This cross piece ties a lengthwise tube, which holds a chain drive, to the right rail of a small combat robot's welded steel frame. Take the rail's inner face as zero. The tube's near side is 129.4 mm away and its centre line 138.9 mm; tube and rail are both 38.1 mm high and level with each other.

A motor lies in front of the piece and a battery behind it, with 26 mm between them. Covers run 10 mm above and below the tube. A 12.7 mm steel band will be drawn round the piece to hold the motor's tail.

The chain pulls the drive forward with up to 2.15 kN, along a line 114.3 mm from zero. A welded sheet under the frame shares that pull, but this piece should not fold if it has to take it alone. One is needed a year.

The pull bends this piece sideways, as a cantilever from the rail: 2.15 kN x 114.3 mm = 246 N m. A rectangular tube of S355, 19.05 x 38.1 x 1.2 mm, matches its neighbours' height and leaves about 7 mm of the gap for motor and battery clearance.

Lying with its narrow side along the pull, it has a section modulus of about 845 mm³. That gives about 290 MPa, against the steel's 355 MPa yield. So it survives alone, but with little margin for shocks, and the sheet has to do its share.

It is sawn square to 129.4 mm for butt welds at both ends. Those welds close the tube, so a 4.1 mm hole in the underside lets the hot air out. The flat faces suit the band.

The part in build123d (millimetres):

```python
"""Middle member, along x from the lengthwise tube's near side (x = 0) to the right rail's inner face; z points up from mid-height."""

from build123d import *

TUBE_W, TUBE_H, TUBE_R = 19.05, 38.1, 1.6
WALL = 1.2
RAIL_IN = 114.3  # from the robot's centre line, along which the chain pulls, to a rail's inner face
BEARER_Y = -24.6
MIDDLE_L = RAIL_IN - BEARER_Y - TUBE_W / 2
RIVET_HOLE = 4.1


def tube_section(x):
    with BuildSketch(Plane.YZ.offset(x)) as section:
        RectangleRounded(TUBE_W, TUBE_H, TUBE_R)
        RectangleRounded(TUBE_W - 2 * WALL, TUBE_H - 2 * WALL, TUBE_R - WALL, mode=Mode.SUBTRACT)
    return section.sketch


MIDDLE_VENT = Location((MIDDLE_L / 2, 0, -TUBE_H / 2), (180, 0, 0))

with BuildPart() as member:
    extrude(tube_section(0), MIDDLE_L)
    with Locations(MIDDLE_VENT):
        Hole(RIVET_HOLE / 2, 2 * WALL)

result = member.part
```
